The brush roller of a robot vacuum cleaner needs a quiet, removable seat for the bearing at its idle end.

- Bearing: a sintered bush, 3 × 6 × 4 mm, flush with the face toward the roller.
- The roller's 3 mm pin enters 5 mm deep from that face and turns at 1,275 rpm.
- Seat: a slot in the chassis about 12.3 mm wide, with its roof 6.1 mm above the axis. A guard supports the part 6 mm below the axis.
- A stop stands 8.2 mm behind the face toward the roller.
- The part must not turn with the pin.
- Radial load is up to 4 N, with vibration from the bristles.
- The owner lifts it out together with the roller and pulls it off to remove hair.
- 200,000 a year.

Vibration and handling both point to rubber. Nitrile rubber (NBR), pressed and cured in a mould, isolates the bearing from the chassis and gives way if the pin sits slightly askew. It also withstands the mineral oil that a sintered bush carries; EPDM would swell and soften in it.

A round cap could spin in its seat, so it is a block 12 mm square with 1.5 mm corner radii. Without its bush, that leaves 0.1 mm to spare in the height between guard and roof. The bush swells the block to about 12.2 mm, so guard and roof nip it lightly, by about 0.1 mm, and it still slips into the slot by hand. It is 8 mm long, 0.2 short of the stop.

The bush sits in a 5.5 mm hole, 4 deep, and the rubber grips its 6 mm outside. Behind it a 3.6 mm hole runs on to 7 mm, so the turning pin touches neither the wall nor the bottom. The last millimetre is closed, which keeps hair and dust out from behind.

The hole is this narrow because a moulded rubber hole of its size varies by about ±0.2 mm. At 5.9 mm the squeeze would be only 0.1 mm, and some bushes would sit loose. A loose bush can stay on the pin or drop out when the owner pulls the cap off. At 5.5 mm the squeeze is 0.3 to 0.7 mm.

CAD program (CadQuery, mm):

```python
"""Roller cap. z runs along the pin's axis, from the face toward the roller (z = 0) to the closed end."""

import cadquery as cq

CAP = (12, 8)

size, long = CAP
lead = 0.3

cap = (
    cq.Workplane("XY")
    .box(size, size, long, centered=(True, True, False))
    .edges("|Z")
    .fillet(1.5)
    .faces("<Z")
    .workplane(origin=(0, 0, 0))
    .cboreHole(3.6, 5.5, 4, depth=long - 1)  # sintered bush 3 x 6 x 4, squeezed by 0.5
    .faces("<Z")
    .edges(cq.selectors.RadiusNthSelector(-1))
    .chamfer(lead)
)

result = cap
```
